A motor shaft of 3.17 mm (0 / -0.007) turns in this bearing at up to 16,000 rpm, loading it with 7 N while running and 47 N in a jam, and nobody will ever oil it. It sits in a steel boss bored 11.00 ±0.025 mm, which grips over about 2.5 mm and ends in a lip with a 0.2 mm corner radius; 4.5 mm from that lip, a free washer 6.5 mm across rubs on the bearing's inner face. The yearly need is 1,000,000, for a cheap product in dusty air.

Lifelong oil and a low price point to sintered bronze, pressed, sized and filled with oil. The bore bears over 3.8 mm, so the pressure is 7 / (3.17 x 3.8) = 0.58 MPa. At 2.66 m/s that gives 1.5 MPa m/s, under the 1.8 or so usually allowed.

The outside is 11.06 mm. Sized to ±0.015, it is 0.02 to 0.10 tight in the boss. Pressing in closes the bore a little, so it is sized to 3.19 (+0.012 / 0) and leaves 0.012 to 0.037 mm for the oil film.

The outer edges have 0.3 mm chamfers, which clear the boss's corner radius and lead the bushing in. The bore has a 0.35 mm lead-in for the shaft. Small flats of 0.15 mm beside the chamfers spare the press punches a feather edge. Both ends are alike, so the feeder needn't turn the part.

The model, in CadQuery:

```python
"""Front bushing."""

import cadquery as cq

WALL = 1
BOSS_D = 13
BUSH_BORE, BUSH_L, BUSH_CHAMFER, BUSH_LEAD, BUSH_LAND = 3.19, 4.5, 0.3, 0.35, 0.15  # the bore is sized to H7; pressing in closes it by 0.005
FRONT_PRESS = 0.06
FRONT_SEAT_D = BOSS_D - 2 * WALL
outside = FRONT_SEAT_D + FRONT_PRESS

r0, r1, lead, c, land = BUSH_BORE / 2, outside / 2, BUSH_LEAD, BUSH_CHAMFER, BUSH_LAND
end = [(r0, lead), (r0 + land, lead), (r0 + land + lead, 0), (r1 - land - c, 0), (r1 - land, c), (r1, c)]
bush = (
    cq.Workplane("XZ")
    .polyline(end + [(r, BUSH_L - z) for r, z in reversed(end)])
    .close()
    .revolve(360, (0, 0, 0), (0, 1, 0))
)

result = bush
```
